- Converts a pinion's turning into the lift of a gripper that handles laboratory plates.
- Pinion: steel, module 1, 36 teeth, 20°, 8 mm wide. Datum: its axis, with the lift at its top position.
- The rack's pitch line is vertical, 18 mm in front of the axis. The rack moves from 1 mm above the top position to 252 mm below it.
- Two blocks carry the rack from the front, with their contact faces 25 mm from the axis. M4 screws come through them at heights -151 and +263 and reach 5.5 mm past those faces.
- The rack runs in a slot 9 mm wide, whose floor is 25.1 mm from the axis. A fixed plate's face lies 16 mm from the axis.
- Ends: no lower than -169, no higher than +290.
- Force: 60 N peak along the rack.
- Clean room air, light grease.
- 200 a year.

The rack must carry teeth over the whole stroke and fit a 9 mm slot. Square brass bar, 8 x 8 and 426 long, does both. Brass runs well against the steel pinion with little grease, and its teeth cut cleanly.

The bar lies from 17 to 25 mm in front of the axis, 1 mm clear of the plate. The slot's floor is only 0.1 behind its back, so it supports the bar against the pinion's thrust of 60 x tan 20° = 22 N.

The stroke brings heights from -1 to +252 past the pinion. I cut 87 gaps, from -12.6 to +257.6, so the mesh is full at both ends. Tooth stress is about 60 / (8 x 1 x 0.48) = 16 MPa. The M4 threads lie beyond the teeth, in the full 8 mm section.

The model, in CadQuery:

```python
"""Lift rack, with the lift at its top position. y points to the front and z up; the pinion's axis runs along x at y = 48, z = 573."""

import math
import cadquery as cq

LIFT_RACK_X = (17, 25)
LIFT_RACK_Y = (65, 73)
LIFT_AT = (48, 573)
CROWN_Z = (826, 842)
LIFT_RACK_SCREWS_Z = (422, 836)

BACKLASH = 0.06  # of the module, on each gear


def rack_gaps(module, line, way, first, count):
    """The tooth gaps of a rack along v, whose teeth point along u (way 1) or against it from the pitch line."""
    half = lambda rise: module * ((math.pi / 2 + BACKLASH) / 2 + rise * math.tan(math.radians(20)))
    return [
        [
            (line + way * rise * module, first + k * math.pi * module + side * half(rise))
            for rise, side in ((1.1, -1), (-1.25, -1), (-1.25, 1), (1.1, 1))
        ]
        for k in range(count)
    ]


LIFT_RACK_MID = sum(LIFT_RACK_X) / 2
LIFT_RACK_GAPS = (LIFT_AT[1] - 4 * math.pi, 87)

width = LIFT_RACK_X[1] - LIFT_RACK_X[0]
depth = LIFT_RACK_Y[1] - LIFT_RACK_Y[0]
bottom = LIFT_RACK_SCREWS_Z[0] - 6

bar = cq.Workplane("XY", origin=(LIFT_RACK_X[0], LIFT_RACK_Y[0], bottom)).box(
    width, depth, CROWN_Z[1] - bottom, centered=False
)

gaps = cq.Workplane("YZ", origin=(LIFT_RACK_X[0], 0, 0))
for corners in rack_gaps(1, LIFT_RACK_Y[0] + 1, -1, *LIFT_RACK_GAPS):
    gaps = gaps.polyline(corners).close()
gaps = gaps.extrude(width)

screws = (
    cq.Workplane("XZ", origin=(0, LIFT_RACK_Y[1], 0))
    .pushPoints([(LIFT_RACK_MID, z) for z in LIFT_RACK_SCREWS_Z])
    .circle(4 / 2)
    .extrude(depth)
)

result = bar.cut(gaps).cut(screws)
```
